An insert holds a microplate in the moving carrier of a plate reader and sets its height.

Datum: centre of the plate, on the carrier's pocket floor; y rearward, z up.
- Plate: 85.48 x 127.76 x 14.35 mm (x, y, z), foot 2.5 mm high. Its top must lie at z = 25.
- Pocket: x = ±47.65, y = -68.8 to 64.13, corner radii 3.5 mm in front and 8 mm behind. Its rear wall is upright to z = 10.7, then leans back.
- Two sprung balls at x = ±28, z = 6 press the insert rearward with up to 10 N each.
- Two tabs at y = 0, 12 mm wide, reach in to x = ±44.5 with their undersides at z = 13.
- It must not enter the wrong way round, and a plate set down 1.5 mm aside must find its seat. Fingers grip the plate's long sides.
- Hand load 100 N; reagent splashes.
- 100 a year.

The plate's top sets the floor: 25 - 14.35 = 10.65 mm. The insert is milled from black acetal, which slides easily in the pocket and stands most splashes.

It is 95 mm wide, with 0.25 mm of play round the plate. The rim rises 6.35 mm above the seat. Its upper 2.3 mm lean out at 30°, which adds 1.33 mm to the play and catches a plate 1.5 mm aside. At the middle of each long side the rim drops to 2 mm over 30 mm: fingers reach the plate, the tabs pass over with 0.35 mm to spare, and the plate's foot is still held.

Front corners are chamfered 3.5 mm, rear ones 8 mm. Turned round, the small chamfers foul the pocket's 8 mm radii. The rear is open, and the pocket's wall stops the plate there. Only 0.05 mm of that wall is upright above the seat, which is little.

The model, in build123d:

```python
"""Adapter 14. Its floor brings the top of a plate of this height to the reading level."""

from math import radians, tan
from build123d import *

ABOVE = (Align.CENTER, Align.CENTER, Align.MIN)
CORNER = (Align.MIN,) * 3
BOTH = (-1, 1)
HERE = Location()


def about(middle, pitch, count=2):
    return [middle + pitch * (k - (count - 1) / 2) for k in range(count)]


LEAD_IN = 0.4
PLATE = (85.48, 127.76, 14.35)
PLATE_TOP = 12
PLATE_HEIGHTS = (PLATE[2], 19, 20.5)
SEAT_HALF = [size / 2 + 0.25 for size in PLATE[:2]]  # ANSI/SLAS 1, with 0.25 of play a side
ADAPTER_X, ADAPTER_Y = about(0, 95), (-68.5, SEAT_HALF[1])  # it is open to the rear, where the carrier's wall stops the plate
ADAPTER_DEEP = 13
ADAPTER_RIM = 6.35
ADAPTER_NOTCH = 30
ADAPTER_CORNERS = (3.5, 8)  # chamfers, and radii of the pocket, at front and rear: the wrong way round, the adapter can't enter
FUNNEL, FUNNEL_ANGLE = 2.3, 30  # depth and lean of the lead-in that takes a plate from 1.5 aside


def block(xs, ys, zs, mode=Mode.ADD):
    with Locations((xs[0], ys[0], zs[0])):
        Box(xs[1] - xs[0], ys[1] - ys[0], zs[1] - zs[0], align=CORNER, mode=mode)


def rod(d, z0, z1, places=(HERE,), mode=Mode.ADD):
    with Locations(*[place * Pos(0, 0, min(z0, z1)) for place in places]):
        Cylinder(d / 2, abs(z1 - z0), align=ABOVE, mode=mode)


def hole(d, z0, z1, places=(HERE,)):
    rod(d, z0, z1, places, Mode.SUBTRACT)


def span(xs, ys):
    """Size and middle of the rectangle between two x and two y."""
    return dict(size=(xs[1] - xs[0], ys[1] - ys[0]), at=(sum(xs) / 2, sum(ys) / 2))


def drafted(size, r, z0, z1, draft, at=(0, 0)):
    """A rectangle with round corners at z0, which draws in toward z1."""
    less = abs(z1 - z0) * tan(radians(draft))
    with BuildPart(mode=Mode.PRIVATE) as prism:
        for z, inset in ((z0, 0), (z1, less)):
            with BuildSketch(Plane.XY.offset(z)), Locations(at):
                RectangleRounded(size[0] - 2 * inset, size[1] - 2 * inset, r - inset)
        loft(ruled=True)
    return prism.part


def at_level(part, z):
    return part.edges().filter_by(lambda e: abs(e.bounding_box().min.Z - z) + abs(e.bounding_box().max.Z - z) < 1e-3)


RELIEF_D, RELIEFS = 3, [Pos(side * (SEAT_HALF[0] - 0.8), 0.8 - SEAT_HALF[1], 0) for side in BOTH]
SEAT, SEAT_R = span(about(0, 2 * SEAT_HALF[0]), (-SEAT_HALF[1], ADAPTER_Y[1] + 6)), 2
plate_height = PLATE_HEIGHTS[0]

seat = ADAPTER_DEEP + PLATE_TOP - plate_height
top = seat + ADAPTER_RIM
with BuildPart() as adapter:
    block(ADAPTER_X, ADAPTER_Y, (0, top))
    for end, size in zip((0, -1), ADAPTER_CORNERS):
        chamfer(adapter.edges().filter_by(Axis.Z).group_by(Axis.Y)[end], size)
    block(about(0, 2 * SEAT_HALF[0]), (-SEAT_HALF[1], ADAPTER_Y[1]), (seat, top), Mode.SUBTRACT)
    block(ADAPTER_X, (ADAPTER_Y[1] - ADAPTER_CORNERS[1], ADAPTER_Y[1]), (seat, top), Mode.SUBTRACT)
    block(ADAPTER_X, about(0, ADAPTER_NOTCH), (seat + 2, top), Mode.SUBTRACT)
    chamfer(at_level(adapter, top), LEAD_IN)
    add(drafted(SEAT["size"], SEAT_R, top - FUNNEL, top, -FUNNEL_ANGLE, SEAT["at"]), mode=Mode.SUBTRACT)
    hole(RELIEF_D, seat, top, RELIEFS)

result = adapter.part
```
